A gripper's two steel jaws slide under this plate, which carries their upward load, up to 370 N at each end or 740 N at one if a finger is blocked, into the cylinder body above it. Taking the centre of the face against the body as datum, the jaws' guide face lies 5 mm below, a 10 mm rod passes through the middle, and the body has a 14.2 mm pocket, 5 mm deep, whose inner 3.2 mm must stay free for the rod's O-ring. The body also offers M3 threads at (0, ±16) and fixed 3 mm dowels at ±(4.5, 11.5); two 4 mm guide pins must stand firmly in the plate at (1.8, -9) and (-1.8, 9), the room is 25 mm wide and 44 mm long, and 1,000 plates are needed a year.

One flat part does three jobs: roof of the guide, holder of the pins and lid of the seal pocket. It is milled from 6061-T6 flat bar, 24.7 x 44 x 5 mm, and hard anodised against the sliding steel.

A round pilot, 14 mm in diameter and 1.8 mm high, fills the outer part of the pocket and leaves the O-ring its 3.2 mm. The rod hole is 10.4 mm, so the plate never guides the rod.

The pin holes are reamed 0.02 mm under size for a press fit through the full 5 mm. The dowel holes are 0.03 mm over, so the plate slips onto the body. All are reamed in one set-up, which sets the pins true to the dowels. They are plugged for the anodising: its 0.04 mm coat, half of which builds up on each wall, would narrow them by 0.04 mm, and the plate would no longer go onto its dowels. The M3 heads are 3 mm high and sit in 3.3 mm counterbores, clear of the jaws. The two end edges are chamfered 0.3 mm, where the jaws bear.

The model, in OpenSCAD:

```openscad
// Guide plate. Origin in the middle of the jaws' guide face, z up; the face against the body, the brief's datum, is at z = 5.

$fn = 96;

DEPTH = 44;
HOUSING_H = 32;
EDGE = 0.3;  // broken edges and small lead-ins
FLOOR = 11;
ROD_GLAND_D = 14.2;
ROD_GLAND_W = 3.2;
BUSH_L = 6;
CHANNEL_H = 19.5;
CHANNEL_Z = 7.5;
REBATE_W = 25;
PLATE_PLAY = 0.15;
PLATE_W = REBATE_W - 2 * PLATE_PLAY;
PLATE_T = HOUSING_H - CHANNEL_Z - CHANNEL_H;
PILOT_D = ROD_GLAND_D - 0.2;
PILOT_H = FLOOR - BUSH_L - ROD_GLAND_W;
PLATE_HOLE_D = 10.4;
BOLT_HOLE_D = 3.4;
BOLT_CBORE_D = 6;
DOWEL_D = 3;
DOWEL_X = 4.5;
DOWEL_Y = 11.5;
PIN_PRESS = 0.02;  // reamers under and over size
PIN_SLIP = 0.03;
PLATE_SCREW_Y = 16;
PLATE_CBORE_DEPTH = 3.3;
PIN_D = 4;
PIN_X = 1.8;
PIN_Y = 9;
DOWELS = [[DOWEL_X, DOWEL_Y], [-DOWEL_X, -DOWEL_Y]];
PINS = [[PIN_X, -PIN_Y], [-PIN_X, PIN_Y]];
PLATE_SCREWS = [[0, PLATE_SCREW_Y], [0, -PLATE_SCREW_Y]];
EPS = 0.01;

// A hole with a 90 degree lead-in, upwards from its mouth at z = 0.
module plain_hole(d, depth, lead = EDGE) {
    rotate_extrude()
        polygon([
            [0, -EPS],
            [d / 2 + lead + EPS, -EPS],
            [d / 2, lead],
            [d / 2, depth + EPS],
            [0, depth + EPS]
        ]);
}

// A through hole for a screw, with its head sunk in from z = 0.
module screw_hole() {
    translate([0, 0, -EPS]) {
        cylinder(d = BOLT_HOLE_D, h = PLATE_T + 2 * EPS);
        cylinder(d = BOLT_CBORE_D, h = PLATE_CBORE_DEPTH + EPS);
    }
}

// The plate, its lower end edges chamfered
module blank() {
    rotate([90, 0, 90])
        linear_extrude(PLATE_W, center = true)
            polygon([
                [-DEPTH / 2 + EDGE, 0],
                [DEPTH / 2 - EDGE, 0],
                [DEPTH / 2, EDGE],
                [DEPTH / 2, PLATE_T],
                [-DEPTH / 2, PLATE_T],
                [-DEPTH / 2, EDGE]
            ]);
}

// The pilot closes the rod gland
module pilot() {
    translate([0, 0, PLATE_T])
        rotate_extrude()
            polygon([
                [0, -1],
                [PILOT_D / 2, -1],
                [PILOT_D / 2, PILOT_H - EDGE],
                [PILOT_D / 2 - EDGE, PILOT_H],
                [0, PILOT_H]
            ]);
}

difference() {
    union() {
        blank();
        pilot();
    }

    // Rod, screws, centring pins and dowels
    plain_hole(PLATE_HOLE_D, PLATE_T + PILOT_H);
    for (p = PLATE_SCREWS)
        translate(p) screw_hole();
    for (p = PINS)
        translate(p) plain_hole(PIN_D - PIN_PRESS, PLATE_T);
    for (p = DOWELS)
        translate([p[0], p[1], PLATE_T])
            mirror([0, 0, 1])
                plain_hole(DOWEL_D + PIN_SLIP, PLATE_T);
}
```
